- Drives a ball screw from a toothed belt, at the same speed as the motor.
- Belt: 2GT profile, 2 mm pitch, 164 mm long, 9 mm wide. Shaft centres are 46 mm.
- Shaft: 7.97 mm across, with a flat 3.5 mm from its axis and 6 mm long, centred on the belt.
- Room along the shaft: 10.5 mm, between a locknut and a small ball bearing.
- The motor's pulley keeps the belt in line.
- Torque 0.32 N m rated and 0.95 N m peak, reversing; 4,500 rpm.
- Nothing may stand up into the belt's teeth.
- Dry, some dust. Must come off with hand tools. 5,000 a year.

Belt length and centres settle the teeth: (164 - 2 x 46) / 2 = 36 grooves, 22.4 mm across the tips. Bar with the 2GT form already cut is sold, so each pulley is sawn from it, bored and anodised, and no teeth have to be cut. The material is 6061-T6. The bar is held by its tooth tips while the 8 mm bore is reamed, so that the teeth run true.

The width is 9.5 mm, just over the belt's, and it needs no flanges.

A radial M4 hole through the teeth brings a 6 mm set screw down on the shaft's flat. The screw's top ends at 9.5 mm radius, 0.9 mm below the grooves' floor. A 4.2 mm counterbore takes the thread's mouth out of the belt's reach too. The hole is centred on a groove, so it interrupts only two teeth, and these remain on both sides of it.

CAD program (CadQuery, mm):

```python
"""Screw pulley."""

from math import pi, radians, tan
import cadquery as cq

EDGE = 0.3
DRILL_POINT = 140
TEETH = 36
BELT_PITCH = 2
CORD_HEIGHT = 0.254
PULLEY_D = TEETH * BELT_PITCH / pi - 2 * CORD_HEIGHT
TOOTH_H, TOOTH_TIP_R, TOOTH_FLANK_R, TOOTH_OFFSET, TOOTH_ROOT_R = 0.75, 0.555, 1, 0.4, 0.15  # the standard 2GT tooth
GROOVE_PLAY = 0.02  # all round the belt's tooth
PULLEY_BORE = 8
SET_SCREW_D = 4
SET_MOUTH_D, SET_MOUTH_DEPTH = 4.2, 1.2  # thread and screw end below the grooves' floor, out of the belt's reach
SCREW_PULLEY_W = 9.5


def drill_tip(d):
    return d / 2 / tan(radians(DRILL_POINT / 2))


def drilled(d, depth):
    """A drilled hole along the y axis, from the top of the pulley down."""
    top = PULLEY_D / 2
    return (
        cq.Workplane("XY")
        .polyline([(0, top), (d / 2, top), (d / 2, top - depth), (0, top - depth - drill_tip(d))])
        .close()
        .revolve(360, (0, 0), (0, 1))
    )


def belt_tooth(play=0.0):
    """One tooth, from the belt's land at x = 0 toward -x; with play, the pulley's groove."""
    flank_centre, tip_centre = cq.Vector(0, -TOOTH_OFFSET), cq.Vector(TOOTH_TIP_R - TOOTH_H, 0)
    flank_r = TOOTH_FLANK_R + play
    half, blend = flank_r - TOOTH_OFFSET, flank_centre + (tip_centre - flank_centre).normalized() * flank_r
    return (
        cq.Workplane("XY")
        .moveTo(CORD_HEIGHT, -half)
        .lineTo(CORD_HEIGHT, half)
        .lineTo(0, half)
        .tangentArcPoint((blend.x, blend.y), relative=False)
        .threePointArc((-TOOTH_H - play, 0), (blend.x, -blend.y))
        .tangentArcPoint((0, -half), relative=False)
        .close()
        .val()
    )


def pulley_profile():
    return (
        cq.Sketch()
        .circle(PULLEY_D / 2)
        .parray(PULLEY_D / 2, 0, 360, TEETH)
        .face(belt_tooth(GROOVE_PLAY), mode="s")
        .reset()
        .vertices()
        .filter(lambda v: abs(2 * v.Center().Length - PULLEY_D) < 1e-3)
        .fillet(TOOTH_ROOT_R)
        .reset()
    )


def toothed_wheel(width):
    """Pulley body about z = 0; the set screw's hole is centred on a groove, and its mouth ends in the two next ones."""
    return (
        cq.Workplane("XY", origin=(0, 0, -width / 2))
        .placeSketch(pulley_profile())
        .extrude(width)
        .cut(drilled(SET_SCREW_D, PULLEY_D / 2))
        .cut(drilled(SET_MOUTH_D, SET_MOUTH_DEPTH))
    )


bore = cq.Workplane("XY").circle(PULLEY_BORE / 2).extrude(SCREW_PULLEY_W, both=True)

result = (
    toothed_wheel(SCREW_PULLEY_W)
    .cut(bore)
    .faces("|Z")
    .edges("%CIRCLE")
    .filter(lambda e: abs(2 * e.radius() - PULLEY_BORE) < 1e-3)
    .chamfer(EDGE)
)
```
